The first gear of a toy's drive sits on the motor and turns a crown gear at a third of the motor's speed. Distances are along the motor's shaft from its mounting face.

- Shaft: 2 mm, knurled, ending at 9.5 mm.
- Crown gear: module 0.5, 30 teeth, 20 degrees. Its axle crosses the shaft's axis squarely at 14.7 mm. Its teeth lie from 6.5 to 7.5 mm, with their pitch plane 2.5 mm beside the shaft's axis.
- On the same axle a smaller gear, 7 mm across its tips, crosses the shaft's line. Nothing on the shaft may touch it.
- 1 mN m at 7,000 rpm, with peaks of 2.6 mN m when the clutch slips dry.
- It must sit at a repeatable depth without extra pieces, and run quietly.
- Yearly need: 100,000.

A third of the speed against 30 teeth fixes 10 teeth of module 0.5, 6 mm over the tips. At a peak of 2.6 mN m the tooth force is only 2.6 / 2.5 = 1 N, so moulded acetal is strong enough, and it runs quietly.

The bore is 1.95 mm for the 2 mm shaft, and the knurl bites into it. Between bore and tooth root 0.9 mm of wall is left to hold the press fit.

The bore is blind. Its 0.8 mm floor meets the shaft's end, so the press depth needs no gauge. The free end then lies at 10.3 mm, and the small gear's tips begin at 14.7 - 3.5 = 11.2 mm, which leaves 0.9 mm.

With a length of 5.3 mm the teeth run from 5.0 to 10.3 mm and cover the crown's teeth with room on both sides. A 0.3 mm lead-in starts the shaft straight.

The model, in build123d:

```python
"""Motor pinion. Its axis is y: the closed end lies at y = 0, which is 10.3 mm from the motor's mounting face, and y runs toward the motor."""

import math
from functools import cache
from build123d import *

def turned(angle, length=1.0, start=(0, 0)):
    """The place that lies length away from start at that angle."""
    return start[0] + length * math.cos(math.radians(angle)), start[1] + length * math.sin(math.radians(angle))


MODULE, PRESSURE_ANGLE, BACKLASH = 0.5, 20, 0.06
PINION_TEETH = 10
PINION_LONG, PINION_FLOOR = 5.3, 0.8  # it bottoms on the shaft's end, 0.9 clear of the crown gear's own pinion
MOTOR_SHAFT_D = 2


def side_plane(y):
    """The XZ plane at y."""
    return Plane.XZ.offset(-y)


def drawn(face, way, length, draft=0.0):
    """A flat face drawn out along way; draft narrows it, and a negative draft widens it."""
    face = face.face() if isinstance(face, Sketch) else face
    face = face if face.normal_at().dot(Vector(way)) > 0 else -face
    return Solid.extrude_taper(face, Vector(way) * length, draft) if draft else Solid.extrude(face, Vector(way) * length)


def across(face, y0, y1, draft=0.0):
    """An outline in the XZ plane, drawn from y0 to y1."""
    return drawn(side_plane(y0) * face, (0, math.copysign(1, y1 - y0), 0), abs(y1 - y0), draft)


def rod(start, way, d, length, draft=0.0):
    plane = Plane(start, z_dir=way)
    if draft:
        return Solid.make_cone(d / 2, d / 2 - length * math.tan(math.radians(draft)), length, plane)
    return Solid.make_cylinder(d / 2, length, plane)


def peg(at, d, y0, y1, draft=0.0):
    """A round feature along y, d wide at y0."""
    return rod((at[0], y0, at[1]), (0, math.copysign(1, y1 - y0), 0), d, abs(y1 - y0), draft)


def socket(at, d, y0, y1, lead=0.3, draft=0.0):
    """A bore whose mouth at y0 has a lead-in."""
    way = math.copysign(1, y1 - y0)
    return peg(at, d + 2 * lead, y0, y0 + way * lead, 45).fuse(peg(at, d, y0 + way * lead, y1, draft))


def put(*solids):
    for solid in solids:
        add(solid)


def cut(*solids):
    for solid in solids:
        add(solid, mode=Mode.SUBTRACT)


@cache
def gear_outline(teeth):
    """Involute teeth; one points to +x."""
    pitch_r = MODULE * teeth / 2
    base, tip, root = pitch_r * turned(PRESSURE_ANGLE)[0], pitch_r + MODULE, pitch_r - 1.3 * MODULE
    involute = lambda r: math.tan(a := math.acos(min(base / r, 1))) - a
    half = lambda r: math.degrees((math.pi * MODULE / 2 - BACKLASH) / (2 * pitch_r) + involute(pitch_r) - involute(r))
    foot, edges = max(base, root), []
    for k in range(teeth):
        at = 360 * k / teeth
        for hand in (-1, 1):
            edges.append(Edge.make_three_point_arc(*(turned(at + hand * half(r), r) for r in (foot, pitch_r, tip))))
            if root < foot:
                edges.append(Edge.make_line(turned(at + hand * half(foot), root), turned(at + hand * half(foot), foot)))
        edges.append(Edge.make_line(turned(at - half(tip), tip), turned(at + half(tip), tip)))
        edges.append(Edge.make_line(turned(at + half(foot), root), turned(at + 360 / teeth - half(foot), root)))
    return Face(Wire.combine(edges)[0])


AXIS = (0, 0)

with BuildPart() as pinion:
    put(across(gear_outline(PINION_TEETH), 0, PINION_LONG))
    cut(socket(AXIS, MOTOR_SHAFT_D - 0.05, PINION_LONG, PINION_FLOOR))

result = pinion.part
```
